Job: hold the top of a small brushed motor, and close the upper half of the clamp on the tube that carries it. There are four on each quadcopter, so 400,000 a year.

Datum: where the motor's upright axis crosses the tube's level axis.

- Motor: 7.0 mm can, front face 6.1 mm up, occasionally 0.2 higher. A 2.4 mm boss and the shaft stand on it. It sheds up to 2.7 W.
- Propeller: hub underside 7.9 mm up.
- Tube: 6 mm, starting 5.4 mm out, with a 3.2 mm hole through both walls at 9.6 mm.
- Leg, below: 10 mm across, ending 0.15 mm under the tube's axis. It fills the lower hole to 1.65 mm below the axis, and brings up a 1.4 × 6 thread-forming screw there, head seated 3.7 mm down.
- Opposite the tube the leg has a lug, 2.7 mm wide, with its underside 1.7 mm down and its barb 5.5 mm out.
- Leads: two from the motor, 0.7 mm thick. They come up the leg, enter the tube's end and pass the hole at 9.6 mm, one on each side.

Thrust is 0.25 N, torque 2.3 mN m at most.

A motor that sheds 2.7 W needs air, so the crown is cut by eight slots, 1.6 mm wide, that run over its edge and down the wall. Between them stand eight ribs, 3.2 mm tall, at 6.91 mm across. They crush slightly on the 7.0 mm can, which takes up its tolerance and holds it against torque.

The ceiling is 6.3 mm up, so a long can still fits. The crown is 1.1 mm thick and ends 0.5 mm under the propeller's hub. A 3 mm hole clears the motor's boss.

Over the tube a half octagon, 8 mm across flats, runs out to 13.5 mm. A post goes through the tube's upper hole and takes the screw. The seat starts 0.5 mm short of the tube's end, so the post sets the position and not the saw cut.

On the far side a loop snaps over the lug, which saves a second screw. Its straps are 1.05 mm thick and free for 3.55 mm above the crossbar, and bend 0.35 mm over the barb at about 4.4% strain. All this moulds in ABS.

The part in CadQuery (millimetres):

```python
"""Pod cap. The origin is on the motor's axis, 26.8 mm below the tube's axis; +z is up, and the tube runs out along +y."""

import math
import cadquery as cq

DRAFT = 0.7  # degrees, on the motor's bore
SCREW_D = 1.4
FRAME_SCREW = 6
PILOT_D = 1.1
TUBE_Z = 26.8
TUBE_D = 6
PEG_D, PEG_NOSE, SPIGOT_TOP = 3.16, 0.35, 1.65  # spigot and post in a cross hole; they meet this far below the tube's axis
SLEEVE, SLEEVE_FLAT = 8, 3.2  # octagon: across flats, and the width of a flat
SLEEVE_SEAT = 3.7
GRIP = 0.15  # a sleeve's halves and its post stand off by this, so that the screw squeezes the tube
POD_D, CROWN_D, POD_TOP, POD_BORE = 10, 9.6, 34.2, 7.8
CROWN_SLOTS, CROWN_SLOT_W, CROWN_SLOT_Z = 8, 1.6, 31.4
POD_SLEEVE, POD_SCREW, POD_TUBE_END = 13.5, 9.6, 5.4
POD_TUBE_ROOM = 0.5  # beyond the tube's sawn end, since spigot and post set the pod's place
LOOP_W, LOOP_OUT, LOOP_FROM, LOOP_TO = 5.2, 6.2, 24, 30
LOOP_IN, LOOP_GAP, LOOP_ROOT = 5.15, 0.65, 28.6  # the loop's straps stand free of the cap up to their root
LUG_W = 2.7
LUG_Z = 25.1
LUG_PLAY = 0.05
RIB_W = 1
CRUSH = 0.09
MOTOR_D = 7
MOTOR_TOP = 32.9
CAP_CEILING = MOTOR_TOP + 0.2  # room for a long can


def symmetric(half):
    return [*half, *((-x, y) for x, y in reversed(half) if x)]


def cone(at, z, r1, r2, height, way=1):
    """An upright cone from r1 at z to r2, going up or down."""
    return cq.Workplane(obj=cq.Solid.makeCone(r1, r2, height, cq.Vector(*at, z), cq.Vector(0, 0, way)))


def pin(at, d, root, tip, draft=DRAFT):
    """An upright post or core pin: d across at its tip, and thicker toward its root."""
    length = abs(tip - root)
    return cone(at, tip, d / 2, d / 2 + length * math.tan(math.radians(draft)), length, math.copysign(1, root - tip))


def peg(at, d, root, tip, nose=PEG_NOSE):
    """An upright post with a conical nose, which finds its hole and parts the leads."""
    return pin(at, d, root, tip + nose, 0.8).union(cone(at, tip, d / 2 - nose, d / 2, nose))


def bore(at, d, start, end):
    """An upright cylinder."""
    return cq.Workplane(origin=(*at, start)).circle(d / 2).extrude(end - start)


def pilot(at, mouth, depth):
    """The cored hole for a screw, with its lead-in."""
    return bore(at, PILOT_D, mouth, mouth + depth).union(cone(at, mouth - 0.3, SCREW_D / 2 + 0.3, PILOT_D / 2, 0.45))


def half_sleeve(plane, start, end):
    """The upper half of an octagonal sleeve along the plane's z."""
    r, flat = SLEEVE / 2, SLEEVE_FLAT / 2
    return (
        cq.Workplane(plane)
        .workplane(offset=start)
        .polyline(symmetric([(r, 0), (r - 0.06, flat), (flat, r)]))
        .close()
        .extrude(end - start)
    )


def tube_seat(plane, start, end, d=TUBE_D):
    return cq.Workplane(plane).workplane(offset=start).circle(d / 2).extrude(end - start)


def sleeve_post(at, z=0):
    """Hangs from the upper half of a sleeve through the tube's upper wall, and takes the screw."""
    tip = z - SPIGOT_TOP + GRIP
    return peg(at, PEG_D - 0.1, z + TUBE_D / 2 + 0.4, tip).cut(pilot(at, tip, z - SLEEVE_SEAT + FRAME_SCREW + 0.6 - tip))


POD_AXIS = cq.Plane(origin=(0, 0, TUBE_Z), xDir=(-1, 0, 0), normal=(0, 1, 0))


def crush_ribs(root, tip, d):
    """Ribs in the pod's bore that hold the motor's can from root to tip."""
    return (
        cq.Workplane(origin=(0, 0, tip))
        .polarArray(MOTOR_D / 2 + 0.05, 180 / CROWN_SLOTS, 360, CROWN_SLOTS)
        .rect(1.4, RIB_W)
        .extrude(root - tip)
        .cut(bore((0, 0), d, tip, root))
        .cut(cone((0, 0), tip, POD_BORE / 2 - 0.2, MOTOR_D / 2 - 0.1, 0.8))
    )


def cap_bore():
    return pin((0, 0), POD_BORE - 0.2, TUBE_Z - 1, CAP_CEILING)


def loop_gaps():
    """Behind each strap of the cap's loop."""
    inner = LUG_W / 2 + 0.1
    return (
        cq.Workplane(origin=(inner, -LOOP_IN, TUBE_Z))
        .box(LOOP_W / 2 - inner, LOOP_GAP, LOOP_ROOT - TUBE_Z, centered=False)
        .mirror("YZ", union=True)
    )


slots = (
    cq.Workplane(origin=(0, 0, CROWN_SLOT_Z))
    .polarArray(CROWN_D / 2 - 0.4, 0, 360, CROWN_SLOTS)
    .rect(3, CROWN_SLOT_W)
    .extrude(POD_TOP - CROWN_SLOT_Z)
)

front = (
    cq.Workplane("XZ")
    .polyline(symmetric([(LOOP_W / 2, LOOP_FROM), (LOOP_W / 2 - 0.08, LOOP_TO + 1)]))
    .close()
    .extrude(LOOP_OUT + 1)
    .edges("|Y and <Z")
    .fillet(0.8)
)
window = (
    cq.Workplane("XZ")
    .polyline(symmetric([(LUG_W / 2 + 0.1, LUG_Z - LUG_PLAY), (LUG_W / 2 + 0.17, LOOP_TO + 1)]))
    .close()
    .extrude(LOOP_OUT + 1)
)
loop = (
    cq.Workplane("YZ")
    .polyline([
        (-LOOP_OUT, LOOP_FROM), (-LOOP_IN, LOOP_FROM), (-LOOP_IN, TUBE_Z), (-3.5, TUBE_Z), (-3.5, LOOP_TO + 0.6),
        (-POD_D / 2, LOOP_TO), (-LOOP_OUT + 0.05, LOOP_ROOT + 0.5),
    ])
    .close()
    .extrude(LOOP_W, both=True)
    .intersect(front)
    .cut(window)
)

cap = (
    cone((0, 0), TUBE_Z, POD_D / 2, CROWN_D / 2, POD_TOP - TUBE_Z)
    .edges(">Z")
    .fillet(1)
    .union(half_sleeve(POD_AXIS, 1, POD_SLEEVE))
    .union(loop)
    .cut(cap_bore())
    .cut(slots)
    .cut(bore((0, 0), 3, CAP_CEILING, POD_TOP))
    .cut(loop_gaps())
    .cut(tube_seat(POD_AXIS, POD_TUBE_END - POD_TUBE_ROOM, POD_SLEEVE))
    .cut(tube_seat(POD_AXIS, 0, POD_TUBE_END, 4))
    .union(crush_ribs(CAP_CEILING, MOTOR_TOP - 3, MOTOR_D - CRUSH))
    .union(sleeve_post((0, POD_SCREW), TUBE_Z))
)

result = cap
```
